We need the frame that drags behind a motor-driven pet ball, giving its drum something to push against, and that carries the tail. Distances run along the axle from the ball's centre.
- Drum journals: 12 mm (drive side) and 9 mm, from shoulders at 17 to ends at 21.
- Toothed rings, radius 16, face you at 18.3.
- Tyre radius: 25.5 at the middle, 23.5 at 10, 17 at 16.8.
- Caps, 20.2 mm, sit in each side: the drive side's at 20; the other, a button, rests at 20.8 and moves 0.8 inward. Their 4 mm hooks, at 50, 120, 240 and 310 degrees from the tail, grip at 18.8. Their domes lie on an ellipsoid with half axes 30.5 tailward, 23.6 axial and 25.7 across, centred 1.8 tailward.
- The tail's doubled 1.2 mm cord ties on within 40 mm of the axle.

It carries 22 mN m and a 15 N tug, straight or sideways. Owners remove it by hand. 200,000 a year.

It must hold two journals yet come off by hand, so I make it a U-shaped spring in ABS, which is stiff enough to grip without a latch. I estimate 2.1 N/mm between the hubs, so about 7 N lifts one off its journal. A sideways tug of 15 N may do so too; that is to be tested.

The hubs start at 17.2 mm, leaving 0.2 mm of float, and have bores of 12.3 and 9.3 mm. A ramp before each spreads the cheek as the yoke is pushed on. The outside follows the caps' ellipsoid, so they sit flush.

The bridge is 2 mm thick, with a rib reaching in to 26.5 mm, 1 mm clear of the tyre. The eyelet's 2.7 mm hole takes two strands of cord. Its oval bar is deeper along the axle, where a sideways tug bends it, and its legs flare into the bridge.

It is injection moulded. The inside faces are drafted for two slides that leave at right angles to each other.

CAD program (FreeCAD, mm):

```python
"""Yoke."""

import math
import FreeCAD as App
import Part
from FreeCAD import Vector

DRAFT = 0.6
THRUST_FACE = 17
DRIVE_JOURNAL_D, IDLE_JOURNAL_D = 12, 9  # unlike, so that the yoke goes on one way round only
JOURNAL_PLAY = 0.3
HOOK_WIDTH, HOOK_PLAY = 4, 0.15
SKIN_LONG, SKIN_WIDE, SKIN_R, SKIN_SHIFT = 30.5, 25.7, 23.6, 1.8
CHEEK_R, TAPER_ANGLE, TAPER_END, BRIDGE_HALF = 14.55, 26, 14, 4.4
CHEEK_INSIDE, CHEEK_FLOOR = 18.8, 20
SWEEP = ((26.5, 0), (26.1, 6), (24.7, 10), (21.2, 15), (19.1, 17), (17.3, 18.2), (16, 18.6), (14.5, 18.9))  # radius and half width of the arms' and the rib's inside, about 1 off the tyre
ARCH_AT, ARCH_END = 30.3, (17, 16.7)  # the bridge's inside, beside its rib
BRIDGE_RIB, RIB_SPREAD = 3.6, 22  # the rib's root, and the angle at which each side widens toward the arms
EDGE_ROUND = 0.5
HUB_WALL, END_FLOAT = 1.2, 0.2
HUB_FACE = THRUST_FACE + END_FLOAT
RAMP_FOOT, RAMP_WIDTH, MOUTH_FLARE = 12.4, 6, 0.6  # before each hub: toothed ring and journal ride up it and spread the cheek
SLIDE_ANGLE, SLIDE_DRAFT = 135, 2  # the way in which each half of the yoke's inside leaves the mould
EYE_AT, EYE_R, EYE_BAR, EYE_FOOT = 34.3, 2.3, (1.9, 2.7), (3.4, 4.6)  # the bar is oval, and deeper along the axle
NOTCH_BALL_R, NOTCH_BALL_AT = 4, (-9.2, 0, 24.3)  # the nail notch before the button cap
CAP_R = 10.1
CAP_GAP = 0.15
CAP_HOOK_ANGLES = (50, 120, 240, 310)  # clear of the journals' way in; uneven, so that they clock the cap
CAP_HOOK_THICK = 0.75
CAP_BARB = 0.5
SLOPE = math.tan(math.radians(DRAFT))
ORIGIN, X_AXIS, Y_AXIS, Z_AXIS = Vector(0, 0, 0), Vector(1, 0, 0), Vector(0, 1, 0), Vector(0, 0, 1)


def polar(r, degrees):
    return Vector(r * math.cos(math.radians(degrees)), r * math.sin(math.radians(degrees)), 0)


def tangent_arc(start, end, tangent):
    """The arc from start to end that sets out along tangent."""
    chord = end - start
    length = chord.Length
    chord = chord * (1 / length)
    tangent = tangent * (1 / tangent.Length)
    middle = start + (chord + tangent) * (length / 2 / (1 + chord.dot(tangent)))
    return Part.Arc(start, middle, end).toShape()


def beyond(point, normal):
    """All that lies on the side of a plane to which its normal points."""
    size = 5 * SKIN_LONG
    box = Part.makeBox(size, size, size, Vector(-size / 2, -size / 2, 0))
    return box.transformed(App.Placement(point, App.Rotation(Z_AXIS, normal)).toMatrix())


def skin():
    """The ellipsoid that yoke and caps are cut from."""
    # poles at the sides and seam in front, clear of the yoke
    ball = Part.makeSphere(1).rotated(ORIGIN, Z_AXIS, 180).rotated(ORIGIN, X_AXIS, 90)
    return ball.transformGeometry(App.Matrix(
        SKIN_LONG, 0, 0, SKIN_SHIFT,
        0, SKIN_WIDE, 0, 0,
        0, 0, SKIN_R, 0,
        0, 0, 0, 1))


def yoke_outline(z):
    """The teardrop of cheek, arm and bridge at z, with its draft."""
    more = SLOPE * (CHEEK_INSIDE - abs(z))
    start = polar(CHEEK_R + more, 90 - TAPER_ANGLE) + Vector(0, 0, z)
    waist = Vector(TAPER_END, start.y - (TAPER_END - start.x) * math.tan(math.radians(TAPER_ANGLE)), z)
    end = Vector(EYE_AT, BRIDGE_HALF + more, z)
    line = Part.LineSegment(start, waist).toShape()
    arc = tangent_arc(waist, end, polar(1, -TAPER_ANGLE))
    return Part.Wire([
        line,
        arc,
        Part.LineSegment(end, Vector(end.x, -end.y, z)).toShape(),
        arc.mirror(ORIGIN, Y_AXIS),
        line.mirror(ORIGIN, Y_AXIS),
        Part.Arc(Vector(start.x, -start.y, z), Vector(-CHEEK_R - more, 0, z), start).toShape(),
    ])


def drawn_face(z):
    """What lies past an inner face at z on the axle, on the +Y side: it opens the way its slide leaves."""
    return beyond(Vector(0, 0, z), polar(-SLOPE, SLIDE_ANGLE) + Vector(0, 0, math.copysign(1, z)))


def sweep_outline(front):
    """The section of the arms' and the rib's inside, as far as front."""
    inside = Part.BSplineCurve()
    inside.interpolate([Vector(r, 0, -z) for r, z in SWEEP[:0:-1]] + [Vector(r, 0, z) for r, z in SWEEP])
    r, z = SWEEP[-1]
    rest = Part.makePolygon([
        Vector(r, 0, z), Vector(r, 0, SKIN_R), Vector(front, 0, SKIN_R),
        Vector(front, 0, -SKIN_R), Vector(r, 0, -SKIN_R), Vector(r, 0, -z),
    ])
    return Part.Face(Part.Wire([inside.toShape()] + rest.Edges))


def swept():
    """The section turned about the axle as far as a slide can draw it, and run straight out from there."""
    turn = SLIDE_ANGLE - 90 - SLIDE_DRAFT
    turned = sweep_outline(0).revolve(ORIGIN, Z_AXIS, turn)
    outline = sweep_outline(-SKIN_LONG).rotated(ORIGIN, Z_AXIS, turn)
    return turned.fuse(outline.extrude(polar(SKIN_LONG, turn + 90)))


def hub(journal_d):
    """The bearing boss inside the cheek at +Z: round, pointed behind for the slides, with the ramp before it."""
    r, turn = (journal_d + JOURNAL_PLAY) / 2 + HUB_WALL, SLIDE_ANGLE - 90 + SLIDE_DRAFT
    before = Part.makePolygon([
        polar(r, 110), Vector(-RAMP_FOOT, RAMP_WIDTH / 2, 0), Vector(-RAMP_FOOT, -RAMP_WIDTH / 2, 0), polar(r, -110),
    ])
    behind = Part.makePolygon([polar(r, -turn), Vector(r / math.cos(math.radians(turn)), 0, 0), polar(r, turn)])
    outline = Part.Wire(
        [Part.Arc(polar(r, turn), Vector(0, r, 0), polar(r, 110)).toShape()]
        + before.Edges
        + [Part.Arc(polar(r, -110), Vector(0, -r, 0), polar(r, -turn)).toShape()]
        + behind.Edges
    )
    boss = Part.Face(outline).extrude(Vector(0, 0, CHEEK_FLOOR - HUB_FACE)).translated(Vector(0, 0, HUB_FACE))

    summit = Vector(HUB_WALL / 2 - r, -CHEEK_R, HUB_FACE)
    foot = Vector(-RAMP_FOOT, -CHEEK_R, CHEEK_INSIDE + 0.2)
    below = Part.makePolygon([
        foot, Vector(-CHEEK_R, -CHEEK_R, foot.z), Vector(-CHEEK_R, -CHEEK_R, 0), Vector(summit.x, -CHEEK_R, 0), summit,
    ])
    ramp = Part.Face(Part.Wire([tangent_arc(summit, foot, Vector(-1, 0, 0.1))] + below.Edges))
    return boss.cut(ramp.extrude(Vector(0, 2 * CHEEK_R, 0)))


def yoke_room():
    """The parts of the room between the cheeks and under the bridge, less the bridge's rib."""
    front = -SKIN_LONG
    x, z = ARCH_END
    arch = Part.Arc(Vector(x, 0, -z), Vector(ARCH_AT, 0, 0), Vector(x, 0, z)).toShape()
    rest = Part.makePolygon([Vector(x, 0, z), Vector(front, 0, z), Vector(front, 0, -z), Vector(x, 0, -z)])
    beside_rib = Part.Face(Part.Wire([arch] + rest.Edges)).extrude(Vector(0, CHEEK_R, 0))
    beside_rib = beside_rib.common(beyond(Vector(ARCH_AT, BRIDGE_RIB / 2, 0), polar(1, 90 - RIB_SPREAD)))

    between = swept().common(beyond(ORIGIN, Y_AXIS))
    between = between.cut(drawn_face(CHEEK_INSIDE)).cut(drawn_face(-CHEEK_INSIDE))

    # the mouth flares between the cheeks' front rims
    flare = [(front, CHEEK_FLOOR), (-CHEEK_R - 0.5, CHEEK_INSIDE + MOUTH_FLARE), (1 - RAMP_FOOT, CHEEK_INSIDE - 0.2)]
    flare += [(x, -z) for x, z in flare[::-1]]
    mouth = Part.Face(Part.makePolygon([Vector(x, front, z) for x, z in flare + flare[:1]]))
    return [
        beside_rib, beside_rib.mirror(ORIGIN, Y_AXIS),
        between, between.mirror(ORIGIN, Y_AXIS),
        mouth.extrude(Vector(0, -2 * front, 0)),
    ]


def hook_fields(inner_r, width, z, height):
    """Patches outside inner_r, at the caps' hooks."""
    fields = []
    for angle in CAP_HOOK_ANGLES:
        field = Part.makeBox(CAP_R, width, height, Vector(CAP_R / 2, -width / 2, z))
        fields.append(field.rotated(ORIGIN, Z_AXIS, angle))
    return Part.makeCompound(fields).cut(Part.makeCylinder(inner_r, height, Vector(0, 0, z)))


def cheek_cuts(journal_d):
    """The cap's pocket, the windows for its hooks and the journal's bearing, in the cheek at +Z."""
    bore_r = (journal_d + JOURNAL_PLAY) / 2
    bottom = CHEEK_INSIDE - 1
    height = CHEEK_FLOOR - bottom
    # the pocket reaches down through the windows in its floor
    floor = Part.makeCylinder(CHEEK_R, height, Vector(0, 0, bottom))
    floor = floor.cut(hook_fields(CAP_R - CAP_HOOK_THICK - CAP_BARB - 0.4, HOOK_WIDTH + 2 * HOOK_PLAY, bottom, height))
    pocket = Part.makeCylinder(CAP_R + CAP_GAP, height + SKIN_R, Vector(0, 0, bottom)).cut(floor)
    bore = Part.makeCylinder(bore_r, CHEEK_FLOOR - HUB_FACE + 1, Vector(0, 0, HUB_FACE - 1))
    return pocket.fuse(bore)


def oval(centre, side, size):
    """An ellipse about centre, size[0] wide along side and size[1] along the axle."""
    return Part.Wire(Part.Ellipse(centre + Z_AXIS * (size[1] / 2), centre + side * (size[0] / 2), centre).toShape())


yoke = Part.makeLoft([yoke_outline(z) for z in (-SKIN_R - 1, 0, SKIN_R + 1)], True, True)
yoke = yoke.common(skin())
outside = max(yoke.Faces, key=lambda face: face.Area)
yoke = yoke.makeFillet(EDGE_ROUND, outside.Edges)

bar = Part.Face(oval(Vector(EYE_AT - EYE_R, 0, 0), Vector(-1, 0, 0), EYE_BAR))
yoke = yoke.fuse(bar.revolve(Vector(EYE_AT, 0, 0), Z_AXIS, 360))
for way in (1, -1):  # the eyelet's legs flare into the bridge
    leg = [
        oval(Vector(x, way * EYE_R, 0), Vector(0, -1, 0), size)
        for x, size in ((EYE_AT, [side - 0.2 for side in EYE_BAR]), (ARCH_AT + 1, EYE_FOOT))
    ]
    yoke = yoke.fuse(Part.makeLoft(leg, True))

for room in yoke_room():
    yoke = yoke.cut(room)
# the drive cheek is at +Z
yoke = yoke.fuse(hub(DRIVE_JOURNAL_D)).fuse(hub(IDLE_JOURNAL_D).mirror(ORIGIN, Z_AXIS))
yoke = yoke.cut(cheek_cuts(DRIVE_JOURNAL_D)).cut(cheek_cuts(IDLE_JOURNAL_D).mirror(ORIGIN, Z_AXIS))
yoke = yoke.cut(Part.makeSphere(NOTCH_BALL_R, Vector(NOTCH_BALL_AT[0], 0, -NOTCH_BALL_AT[2]), Vector(0, -1, 0)))

result = yoke
Part.show(result)
```
